Datum: the top face of the spring plate that the plunger pushes; press shut, heights upward.

- Carries a toggle's thrust down to a sprung press head, and lifts the head again.
- Links: two, 6.6 mm apart, 15 mm wide with round ends, on an 8 mm rivet at 92 mm.
- Guide: 14 mm bore from 48 to 78 mm.
- Stroke: 43.9 mm upward. The lever then leaves 15 mm above the rivet's axis.
- Spring plate: 5 mm thick, 10.5 mm hole, held from below by an M10 lock nut 11.4 mm high.
- Head: a steel disc 27 mm below the datum, which rises under load. The plunger must meet it after 2 mm, to spare the springs.
- Load: 2 kN down, 2.8 kN if forced; lifting, only the head's weight.
- 10,000 a year.

This is a sliding shaft with a fork joint at one end and a thread at the other, so it is turned from free-cutting bar, milled, ground and plated.

The rod is 13.95 mm, for 0.05 mm of play in the guide. Its lower shoulder pushes on the plate, so the thread does not carry the normal thrust. The M10 stud is 25 mm long: it holds plate and nut, and its tip stands 2 mm above the disc as the overload stop.

The top 16 mm are milled to a 6 mm tongue between the links. The tongue ends 5 mm above the guide when shut, so the full round always runs in the bore. The eye is 8.1 mm; 2 kN on 8 x 6 mm is 42 MPa. Only about 3 mm of steel stands above it, which is enough, as that side only lifts the head.

CAD program (FreeCAD, mm):

```python
"""Plunger. z = 0 at the shoulder that bears on the spring plate."""

from math import cos, radians, sin, sqrt
import FreeCAD as App
import Part
from FreeCAD import Vector

A_Z = 357
CRANK = 22
LINK_L = 45
PAST_LOCK = 3
B_Y, B_Z = CRANK * sin(radians(PAST_LOCK)), A_Z - CRANK * cos(radians(PAST_LOCK))
C_Z = B_Z - sqrt(LINK_L**2 - B_Y**2)
PIVOT = 8.1
LEVER_T = 6
PLUNGER_D, STUD_D, STUD_L, TONGUE_L, TONGUE_TOP = 13.95, 10, 25, 16, 7
PLATE_T = 5
DISC_T = 4
DISC_Z = 167
SPRING_L = 22
PLATE_Z = DISC_Z + DISC_T + SPRING_L
PLUNGER_EYE = C_Z - PLATE_Z - PLATE_T
PLUNGER_L = round(PLUNGER_EYE) + TONGUE_TOP

body = Part.makeCylinder(PLUNGER_D / 2, PLUNGER_L)
stud = Part.makeCylinder(STUD_D / 2, STUD_L, Vector(0, 0, -STUD_L))
plunger = body.fuse(stud).removeSplitter()
end_edges = [
    e
    for e in plunger.Edges
    if any(abs(e.CenterOfMass.z - z) < 1e-4 for z in (-STUD_L, PLUNGER_L))
]
plunger = plunger.makeChamfer(1, end_edges)

cheeks = [
    Part.makeBox(10, 20, TONGUE_L, Vector(x, -10, PLUNGER_L - TONGUE_L))
    for x in (LEVER_T / 2, -LEVER_T / 2 - 10)
]
eye = Part.makeCylinder(PIVOT / 2, 20, Vector(-10, 0, PLUNGER_EYE), Vector(1, 0, 0))

result = plunger.cut(cheeks).cut(eye).removeSplitter()
Part.show(result)
```
